- The wearing half of a ball joint in a picking robot's forearm. 720 a year, plus spares.
- Runs on a hardened, polished steel ball of 26 mm.
- Sits in an aluminium rod end: a half-ball seat of 29 mm that runs on straight for 3 mm past the ball's equator. A 4 mm hole behind the seat lets a screw push a worn cup out.
- A spring holds cup and ball together with 900 N. The ball's 12 mm neck tilts up to 47° from the cup's axis.
- Rod forces act mostly across the cup. Peak pressure is estimated at 36 MPa when lifting and 55 MPa in hard sideways moves.
- No grease or oil: open cases pass below. The hall is dusty.

This liner must slide dry under high pressure and be cheap to change in place. A fine-weave phenolic bearing laminate with graphite does that. It takes about 50 MPa sliding slowly, so the 55 MPa peaks will wear it, and I treat it as a spare part. It is turned inside and out.

The wall is only about 1.5 mm, because the rod end backs it everywhere but at the 4 mm hole. The outside is 29.09 in a 29 mm seat, so it presses in. The inside is 26.12, and pressing takes up most of that play.

A 3 mm skirt runs past the equator. Rod force acts across the cup, and without the skirt it would bear close to the lip. At 47° the neck still clears that lip. A flat pocket of 7 mm in the floor gives dust a place to go.

The part in build123d (millimetres):

```python
"""Ball cup. Origin in the ball's centre; it opens toward +z."""

from build123d import *

BALL_D = 26
CUP_D, CUP_PLAY, CUP_TIGHT = 29, 0.12, 0.09  # a half cup; pressing it in takes up most of its play
CUP_SKIRT = 3  # cup and rod end run on straight past the ball's equator, so the rod's force bears well inside the lip
DIRT_D, DIRT_Z = 7, -13.2  # pocket in the cup's floor
DOWN = (Align.CENTER, Align.CENTER, Align.MAX)


def hole(d, depth):
    Cylinder(d / 2, depth, align=DOWN, mode=Mode.SUBTRACT)


def cup_section(d):
    """Half section of a half ball with its straight skirt."""
    with BuildSketch(Plane.XZ) as half:
        with BuildLine():
            RadiusArc((0, -d / 2), (d / 2, 0), -d / 2)
            Polyline((d / 2, 0), (d / 2, CUP_SKIRT), (0, CUP_SKIRT), (0, -d / 2))
        make_face()
    return half.sketch


with BuildPart() as cup:
    revolve(cup_section(CUP_D + CUP_TIGHT), Axis.Z)
    revolve(cup_section(BALL_D + CUP_PLAY), Axis.Z, mode=Mode.SUBTRACT)
    hole(DIRT_D, -DIRT_Z)

result = cup.part
```
